The swinging frame of a press-mounted picker hangs on one shaft. This piece joins the shaft to the frame's two rails and two guide rods.

Datum: the shaft axis at the face toward the rails; x forward, y across, z up.
- Shaft: 25 mm. A 2 mm washer behind the piece bears at x = −21.
- Two 8 mm dowels at y = ±20.5 stand 16 mm out in front and bring in up to 108 N m. The crank that slides on to them bears on the front face with a hub 58 mm across. True position of the dowel holes to bore and front face: 0.02 mm.
- Rails: M5 threads at (y, z) = (±101, 44), (±118, 35), (±116, 17); outline 77 to 128 mm from the middle, 8 to 54 mm high.
- Rods: 16 mm, at y = ±56, z = 30, entering 12 mm.
- A fixed round housing, 86 mm across, lies behind x = −23 about the shaft. The piece swings up to 90° round it, to either side. The housing stands on a fixed round column, whose upright axis is at x = −67: 80 mm across at the shaft's height, 84 mm at 128 mm below.
- A tray rests at z = 68, with screws at x = −15 and −45, y = ±48.
- A jam tips the frame nose-down with 190 N m.
- 600 a year.

The tray has to be carried over the bearing housing, while the rails start in front of it. That makes a thick arch over the housing: awkward to mill, simple to cast. Its flanks are solid and about 40 mm thick beside a 21 mm middle, so the foundry has to set feeders on them, or they shrink and turn porous inside. It is sand cast in A356 on its front face and painted.

From the full frame width of 256 mm in front, the body narrows and rises over 66 mm toward the rear. The underside rises to pass the column when the piece is swung 90°: 30 mm back it is √(37² + 25²) = 44.7 mm from the column's axis, and the column's radius there is 41.7 mm, which leaves about 3 mm. A round hollow, 94 mm across and opening to the rear, clears the 86 mm housing by 4 mm. Two pads carry the tray at z = 68.

The hub is 21 mm long. The dowels are pressed into 7.97 mm holes. At 108 N m each takes 108 / 0.041 = 2.6 kN, about 21 MPa over 16 mm. Bore, dowel holes and rod sockets are machined with the front face, so frame and shaft stay square. The rail screws' counterbores leave 7 mm under the heads.

CAD program (CadQuery, mm):

```python
"""Root bracket."""

import cadquery as cq

SIDES = (-1, 1)
SHAFT_D = 25
HUB_DOWEL_Y = 20.5
HUB_DOWEL_D = 8
RAIL_X = 67
RAIL_PORTS = [(101, 44), (118, 35), (116, 17)]
RAIL_SEAT = 7  # metal under the heads of the rail screws
GUIDE_D, GUIDE_Y, GUIDE_H, GUIDE_SOCKET = 16, 56, 30, 12
ROOT_T, ROOT_HUB, ROOT_ROOM = 21, 58, 94
ROOT_ROWS = [(0, 128, 128, 8, 67), (10, 118, 126, 9.4, 66.6), (20, 108, 121, 14, 66.2), (30, 101, 115, 25, 65.8), (40, 98, 108, 37, 65.4), (50, 92, 99, 45, 65), (59, 84, 89, 49, 64), (66, 75, 78, 53, 62)]  # back from the front face, half width below and above, bottom, top
DECK_H = 68
TRAY_SCREWS = [(x, s * 48) for s in SIDES for x in (22, 52)]
PITCH = {3: 0.5, 4: 0.7, 5: 0.8, 6: 1, 8: 1.25, 10: 1.5, 12: 1.75, 16: 2}
CLEAR = {3: 3.4, 4: 4.5, 5: 5.5, 6: 6.6, 8: 9, 10: 11}


def rounded_bar(x, half_low, half, low, top, shoulder, upper, lower):
    """A section across the frame, with sloping shoulders from the side up to the top."""
    side = [(half_low, low), (half, top - shoulder[1]), (half - shoulder[0], top)]
    points = side + [(-y, z) for y, z in side[::-1]]
    section = cq.Face.makeFromWires(cq.Wire.makePolygon([cq.Vector(*p) for p in points], close=True))
    for corners, radius in (("<Y", lower), (">>Y[-2]", upper), (">Y", 40)):
        section = section.fillet2D(radius, cq.Workplane(obj=section).vertices(corners).vals())
    plane = cq.Plane(origin=(x, 0, 0), xDir=(0, 1, 0), normal=(1, 0, 0))
    return section.outerWire().moved(cq.Location(plane))


def root_outside():
    sections = []
    for back, half_low, half, low, top in ROOT_ROWS:
        high = top - low
        sections.append(rounded_bar(-back, half_low, half, low, top, (40, 1.33 * high**0.6), 0.22 * high, 0.06 * high + 0.04 * back))
    back_way = cq.Vector(-1, 0, 0)
    room = cq.Solid.makeCone(ROOT_ROOM / 2, (ROOT_ROOM + 3) / 2, 50, cq.Vector(-ROOT_T, 0, 0), back_way)
    hub = cq.Solid.makeCone((ROOT_HUB + 2) / 2, ROOT_HUB / 2, ROOT_T, cq.Vector(0, 0, 0), back_way)
    decks = (
        cq.Workplane("XY", origin=(0, 0, DECK_H - 12))
        .polyline([(0, 38), (0, 58), (-54, 56), (-54, 40)])
        .close()
        .extrude(12)
        .mirror("XZ", union=True)
    )
    return (
        cq.Workplane(obj=cq.Solid.makeLoft(sections))
        .cut(room)  # clears the round housing
        .union(hub)
        .union(decks)
    )


rail_ports = [(s * y, z) for s in SIDES for y, z in RAIL_PORTS]
rail_sinks = (
    cq.Workplane("YZ", origin=(-52, 0, 0))
    .pushPoints(rail_ports)
    .circle(10 / 2)
    .extrude(52 - RAIL_SEAT)
)
front = cq.Workplane("YZ")
deck = cq.Workplane("XY", origin=(0, 0, DECK_H))

# reamed and bored holes, each with a lead-in
dowel_d = HUB_DOWEL_D - 0.03
guide_d = GUIDE_D + 0.03
part = (
    root_outside()
    .copyWorkplane(front)
    .pushPoints([(0, 0)])
    .cskHole(SHAFT_D, SHAFT_D + 1, 90, depth=ROOT_T)
    .copyWorkplane(front)
    .pushPoints([(s * HUB_DOWEL_Y, 0) for s in SIDES])
    .cskHole(dowel_d, dowel_d + 1, 90, depth=ROOT_T)
    .copyWorkplane(front)
    .pushPoints([(s * GUIDE_Y, GUIDE_H) for s in SIDES])
    .cskHole(guide_d, guide_d + 1, 90, depth=GUIDE_SOCKET)
)

# rail screws
part = (
    part.copyWorkplane(front)
    .pushPoints(rail_ports)
    .hole(CLEAR[5], depth=RAIL_SEAT)
    .cut(rail_sinks)
)

# tapped holes for the tray, with the core drilled two pitches deeper
part = (
    part.copyWorkplane(deck)
    .pushPoints([(x - RAIL_X, y) for x, y in TRAY_SCREWS])
    .cboreHole(round(5 - PITCH[5], 1), 5, 9, depth=9 + 2 * PITCH[5])
)

result = part
```
